We need the plate that holds the lift gearmotor in a low rack carrier. It stands upright, fore and aft, in a welded steel frame.

Take y aft from the load axis and z up from the floor. The frame's front wall has its inner face at y −285, and the base plate's top is at z 33 with a 30 mm locating slot at y −226. The gearmotor's axis is at y −226, z 100. It has a 90 mm pilot and four M8 threads on a 120 mm circle at 45°. Its crank takes 6.5 kN, mostly fore and aft, 48 mm beyond the gearmotor's mounting face, on the bracket's side. A rock shaft leaves room back to y −120. The lift's deck, whose front edge is at y −182, comes down to z 176 over the plate's rear end.

An equipment tray lies on top at z 180 and needs one M5 thread at y −204. Indoor use, 200 a year.

The load pushes the crank forward, to one side of the plate, so the plate is bent as well as pressed against the front wall. With 12 mm thickness the lever to its middle is 48 − 6 = 42 mm, and the moment 6.5 kN x 42 mm = 273 N·m. Where it meets the front wall the plate is 147 mm high, so the stress is 273,000 / (147 x 12² / 6) = 77 MPa, even if the base takes no share. At the front pair of M8 holes, the holes and the bore leave 99 mm of that height, so the stress there is 273,000 / (99 x 12² / 6) = 115 MPa. S355 carries that easily.

It is laser-cut and welded along the front wall and the base, with one tab to place it. Only the 90 mm pilot is bored, since that sets the gearmotor's axis. A 0.5 mm chamfer leads the pilot in.

The plate ends at y −165, which leaves 16 mm beside the bore; toward the front wall there are 14 mm. The M8 holes are 9 mm clearance. The tray's M5 thread goes into the top edge. The upper rear corner is cut off by 25 mm, so that at the deck's front edge the plate reaches only z 172, 4 mm under the lowered deck.

The model, in build123d:

```python
"""Lift bracket, drawn lying flat: x runs aft from the load axis, y up from the floor, and z from the crank's side to the gearmotor's mounting face."""

import math
from build123d import *

SIDES = (-1, 1)  # the robot's right, then its left
UP = (0, 0, 1)
ASTERN = (0, 1, 0)
UNDER = (Align.CENTER, Align.CENTER, Align.MAX)
PITCH = {3: 0.5, 4: 0.7, 5: 0.8, 6: 1.0, 8: 1.25, 10: 1.5, 12: 1.75}
CLEAR = {3: 3.4, 4: 4.5, 5: 5.5, 6: 6.6, 8: 9, 10: 11}
CORE = {3: 2.5, 4: 3.3, 5: 4.2, 6: 5, 8: 6.8, 10: 8.5, 12: 10.2}
LEAD_IN = 0.5
EDGE_THREAD = 11
BASE_Z = 27
BASE_T = 6
WALL_T = 10
WALL_TOP = 180
FRONT_WALL_Y = -285
FLOOR_Z = BASE_Z + BASE_T
TAB_W = 30
TAB_H = 5
LIFT_Y = -226
LIFT_Z = 100
LIFT_PILOT = 90
LIFT_PCD = 120
BRACKET_X = -95
BRACKET_T = 12
BRACKET_END = -165
TRAY_SCREW_X = 180


def at(point, way=UP, across=None):
    """A place whose z axis points that way."""
    return Plane(point, x_dir=across, z_dir=way).location


def polar(r, angle, centre=(0, 0)):
    return centre[0] + r * math.cos(math.radians(angle)), centre[1] + r * math.sin(math.radians(angle))


def ring_of(pcd, count, start=0, centre=(0, 0)):
    return [polar(pcd / 2, start + 360 * k / count, centre) for k in range(count)]


TRAY_SCREWS = [*((side * TRAY_SCREW_X, FRONT_WALL_Y - WALL_T / 2) for side in SIDES), (BRACKET_X - BRACKET_T / 2, -204)]
LIFT_SCREWS = ring_of(LIFT_PCD, 4, 45, (LIFT_Y, LIFT_Z))


def tapped(size, depth):
    """A blind thread at the present locations, drilled three pitches deeper."""
    Cylinder(size / 2, depth, align=UNDER, mode=Mode.SUBTRACT)
    Cylinder(CORE[size] / 2, depth + 3 * PITCH[size], align=UNDER, mode=Mode.SUBTRACT)


def holes(spots, d):
    """Round holes in the sketch that is open."""
    with Locations(*spots):
        Circle(d / 2, mode=Mode.SUBTRACT)


def rims(builder, *wanted):
    """The round edges of these diameters and heights."""
    return [e for e in builder.edges().filter_by(GeomType.CIRCLE) if any(abs(2 * e.radius - d) < 0.005 and abs(e.arc_center.Z - z) < 0.005 for d, z in wanted)]


def tabs(places):
    """Tabs under a wall, which find its place in the base plate."""
    with Locations(*[(u, FLOOR_Z) for u in places]):
        Rectangle(TAB_W, TAB_H, align=(Align.CENTER, Align.MAX))


def top_edge(u, thickness):
    """A place on the top edge of a wall that lies flat."""
    return at((u, WALL_TOP, thickness / 2), ASTERN)


with BuildPart() as bracket:
    with BuildSketch() as outline:
        with Locations((FRONT_WALL_Y, FLOOR_Z)):
            Rectangle(BRACKET_END - FRONT_WALL_Y, WALL_TOP - FLOOR_Z, align=Align.MIN)
        chamfer(outline.vertices().group_by(Axis.X)[-1].sort_by(Axis.Y)[-1], 25)
        tabs([LIFT_Y])
        holes([(LIFT_Y, LIFT_Z)], LIFT_PILOT)
        holes(LIFT_SCREWS, CLEAR[8])
    extrude(amount=BRACKET_T)
    chamfer(rims(bracket, (LIFT_PILOT, BRACKET_T)), LEAD_IN)
    with Locations(top_edge(TRAY_SCREWS[2][1], BRACKET_T)):
        tapped(5, EDGE_THREAD)

result = bracket.part
```
